Operators identify a turret's stations by plates on the front of its tool disc. The disc is an octagon 280 mm across flats. Eight radial slots, 50 mm wide and centred on the flats, cut its face, and a round recess of 69 mm radius takes out the middle. One plate lies on each of the eight lands left between the slots, and must not overhang a slot, where shanks and clamps are fitted. The station's number needs a round field 21 mm across. Coolant and chips strike the face, and there are no threads in the lands. The yearly need is 4,000.

The plate follows its land: two edges along the slot walls, two along the rim, and an arc at the hub. I draw the straight edges 0.3 mm inside the land, so that a plate bonded slightly off place still stays out of the slots.

It is 1 mm aluminium 5052, which stands up to coolant and can be laser cut flat in one outline, without a tool for each shape. With no threads to use, it is bonded over its whole back.

The number's field is a round recess 21 mm in diameter and 0.4 mm deep, milled after cutting. It lies at 125 mm from the disc's centre, where the land is 49 mm wide, and the recessed floor is shielded from scraping chips. The metal left under it is 0.6 mm thick and fully backed by the disc.

The model, in OpenSCAD:

```openscad
// Number plate.

$fn = 96;

FLAT_R = 140;
HUB_R = 69;
SLOT_W = 50;
PLATE_T = 1;
BADGE_R = 125;
BADGE_D = 21;
BADGE_H = 0.4;
eps = 0.01;

function polar(r, angle) = [r * cos(angle), r * sin(angle)];

module outline() {
    side = FLAT_R - SLOT_W / 2 / tan(22.5);
    difference() {
        offset(delta = -0.3)
            translate([SLOT_W / 2 / sin(22.5), 0])
                polygon([[0, 0], polar(side, -22.5), [side / cos(22.5), 0], polar(side, 22.5)]);
        circle(HUB_R, $fn = 360);
    }
}

difference() {
    linear_extrude(PLATE_T) outline();
    translate([BADGE_R, 0, PLATE_T - BADGE_H])
        cylinder(d = BADGE_D, h = BADGE_H + eps);
}
```
